Fixed polycarbonate windows, 5 mm thick, guard both ends of a machine. Along three edges of each pane, something must hold it from inside against a 30 mm wide steel bar, 750 mm long. Each bar has four M5 threads, at ±115 and ±345 mm from its middle. Round every screw stands a spacer, 8 mm across and 5 mm long, in a 10 mm hole of the pane, so that the plastic can grow. A push of 500 N from outside, spread over the three edges, puts about 42 N on each screw's length of edge. Bars are welded and may be slightly out of place. The machine takes six of these holding pieces, 600 a year.

The pane should be held but not squeezed. A flat strip that lands on the spacers does this, if they are longer than the pane is thick: the screws clamp strip, spacer and bar, while the pane stays free to grow between them. Spacers of 5 mm aren't enough: polycarbonate sheet may come 5% thicker, so the strip would land on such a pane and squeeze it by 0.25 mm. I therefore ask the spacers' designer to make them 5.5 mm long, which leaves even that pane 0.25 mm of play.

I cut the strip to the bar's outline, 750 × 30 mm, so it covers the pane's holes and leaves the view clear. It is laser-cut from DC01 and coated, with 3 mm corners.

The thickness follows from the push. Over the 230 mm between screws, 42 N × 230 / 8 = 1,200 N·mm. At a hole, 24 mm of width remain, and 2 mm sheet gives 75 MPa. Sheet of 1.5 mm would reach 134 MPa, close to this steel's yield.

The four holes are 6 mm, half a millimetre over the usual M5 clearance, to take up the welded bars' errors. They are still smaller than the spacers, which therefore cannot pull through.

The part in OpenSCAD (millimetres):

```openscad
// Glazing strip.

$fn = 96;

HEAVY_SHEET = 2;
GLAZING_BAR = [750, 30];
GLAZING_PITCH = 230;
CLEAR_5 = 5.5;  // ISO 273 medium
CORNER_R = 3;
eps = 0.01;

GLAZING_SCREWS = [for (k = [0:3]) [GLAZING_PITCH * (k - 1.5), 0]];

// Extrudes a rectangle with corners of radius r.
module block(size, z0, z1, r) {
    translate([0, 0, z0])
        linear_extrude(height = z1 - z0)
            offset(r = r)
                square([size[0] - 2 * r, size[1] - 2 * r], center = true);
}

module hole(d, z0, z1, at) {
    for (p = at)
        translate([p[0], p[1], z0 - eps])
            cylinder(d = d, h = z1 - z0 + 2 * eps);
}

difference() {
    block(GLAZING_BAR, 0, HEAVY_SHEET, r = CORNER_R);
    hole(CLEAR_5 + 0.5, 0, HEAVY_SHEET, GLAZING_SCREWS);
}
```
